On each side of a toy robot's head sits a round ear that is also the hinge pin on which the head tilts. Distances are from the head's middle, along the hinge.

- Head shell: a 6 mm boss ending at 20.9 mm, with a 3.6 mm hole through to 15.4 mm. Crush ribs in it grip a 3.55 mm pin.
- Across the boss's end runs a slot, 1.2 mm wide and 1.2 mm deep.
- Inside the head, a tube starts at 15.1 mm and takes a 3.55 mm journal down to 11.4 mm, where its bore narrows. It rubs with up to 13 mN m.
- The ear must turn with the head, not with the tube.
- The panel frame beside the boss reaches out to 19.2 mm.
- The ear should hide the boss; pushed in by hand, no glue.
- 400,000 a year.

Cap and hinge pin are one ABS moulding, which saves a piece on each side. The 3.55 mm stem is 9.1 mm long. The first 5.5 mm sit in the shell's hole, where the crush ribs grip, and the rest is the journal in the tube. Its chamfered tip ends at 11.8 mm, 0.4 mm before the bore narrows.

The tube's friction would slowly work a round stem loose. A rib under the cap, 1.2 mm wide and 1.1 mm deep, therefore lies in the boss's slot and takes the 13 mN m.

The cap is 12.4 mm across and hollow, so it drops over the boss and hides it. Its rim stops at 19.3 mm, 0.1 mm outside the panel frame. The top is 1.3 mm thick inside a shallow round recess, and the outer edge is bevelled. The cap forms in one mould half, hollow and stem in the other, with no slides.

CAD program (CadQuery, mm):

```python
"""Ear. z is the distance from the robot's middle. The stem is pressed and keyed into the face, and is the pin of the head's tilt."""

import math
import cadquery as cq

HOLE = 3.6
SLIP = 0.05  # a pin is this much smaller than its hole
TIP = 0.4  # chamfer at a pin's end
PIN = HOLE - SLIP
WALL = 1.3
DRAFT = 1
EAR_R, EAR_X = 6.2, (19.3, 22.5)
EAR_BEVEL = (1.3, 0.9)  # width, depth
EAR_KEY = 1.2  # a rib in the ear lies in a slot of the boss
EAR_STEM = 11.8  # z of its tip


def slope(length, angle):
    return length * math.tan(math.radians(angle))


rim, top = EAR_X
floor = top - WALL - 0.3  # the hollow's end, where the stem and the rib begin

profile = [
    (0, EAR_STEM),
    (PIN / 2 - TIP, EAR_STEM),
    (PIN / 2, EAR_STEM + TIP),
    (PIN / 2, floor),
    (EAR_R - 1.2 - slope(floor - rim, DRAFT), floor),
    (EAR_R - 1.2, rim),
    (EAR_R, rim),
    (EAR_R - 0.04, top - EAR_BEVEL[1]),
    (EAR_R - EAR_BEVEL[0], top),
    (4.1, top),
    (3.9, top - 0.3),
    (0, top - 0.3),
]
ear = cq.Workplane("XZ").polyline(profile).close().revolve(360, (0, 0), (0, 1))

# The YX plane faces down, so the rib narrows towards the rim
rib = (
    cq.Workplane("YX", origin=(0, 0, floor))
    .rect(EAR_KEY, 2 * (EAR_R - 1))
    .extrude(EAR_KEY - 0.1, taper=DRAFT)
)

result = ear.union(rib)
```
